Where a servo's lead leaves the case, something must close the gap and keep the wires from chafing and pulling.

- Three wires, each 1.2 mm across, lie side by side at 1.25 mm pitch, their centres 2.25 mm above the case's lower seam.
- They pass the wall through a notch open at that seam: 5.6 mm wide there, 3.9 mm high, sides leaning in by 2°. The wall is 1.0 mm thick at the seam and, with its draft, 1.08 mm at the notch's top.
- A flat cover closes the notch from below and is screwed tight.
- The bush slides in from below with the wires in it and must not come out along them.
- It may stand up to 2.1 mm outside the wall, so that the servo still passes its mounting opening.
- Damp, dusty air; 50,000 a year.

Rubber can seal and grip at once, so the bush is pressed in NBR and needs no fastener.

Its neck has the notch's shape but is 0.35 mm taller, 4.25 mm in all. The cover squeezes it by that much, which fills the notch and tightens it on the wires. The wires share one slot 1.15 mm high, 0.05 mm less than their diameter.

A flange 0.8 mm thick inside and a nose outside both stand 0.6 mm beyond the neck at the sides and top, which keeps the bush from slipping through either way. The neck between them is 1.06 mm long, to slide over the wall's 1.0 mm edge; at the notch's top it is 0.02 mm shorter than the wall is thick, and the rubber stretches by that much. The nose stands 1.9 mm out, within the limit, and supports the wires where they bend. It tapers by 12° a side. Flange and neck have a flat underside for the cover to bear on.

CAD program (build123d, mm):

```python
"""Lead bush. Along +x from the inside of the rear wall, standing on z = 0; its neck fills the notch."""

from build123d import *

WALL = 1
COVER_Z = 1.6  # seam of bottom cover and middle case
BOARD_T = 0.8
BOARD_Z = 2.4
BOARD_TOP = BOARD_Z + BOARD_T
WIRE_PITCH = 1.25
LEAD_Z = BOARD_TOP + 0.65
NOTCH_W, NOTCH_H, NOTCH_ANGLE = 5.6, 3.9, 88
BUSH_FLANGE, BUSH_NOSE, BUSH_COLLAR, BUSH_SLOT = 0.8, 1.9, 0.6, 1.15
BUSH_SQUEEZE = 0.35  # the cover squeezes the bush by this, and the bush grips the wires

wall = WALL + 0.06
with BuildPart() as bush:
    with BuildSketch(Plane.YZ):
        Trapezoid(NOTCH_W, NOTCH_H + BUSH_SQUEEZE, NOTCH_ANGLE, align=(Align.CENTER, Align.MIN))
    extrude(amount=wall)
    for start, length, taper in ((0, -BUSH_FLANGE, 0), (wall, BUSH_NOSE + WALL - wall, 12)):
        with BuildSketch(Plane.YZ.offset(start)):
            RectangleRounded(NOTCH_W + 2 * BUSH_COLLAR, NOTCH_H + BUSH_SQUEEZE + BUSH_COLLAR, 0.5, align=(Align.CENTER, Align.MIN))
        extrude(amount=length, taper=taper)
    with BuildSketch(Plane.YZ):
        with Locations((0, LEAD_Z - COVER_Z)):
            SlotCenterToCenter(2 * WIRE_PITCH, BUSH_SLOT)
    extrude(amount=4, both=True, mode=Mode.SUBTRACT)

result = bush.part
```
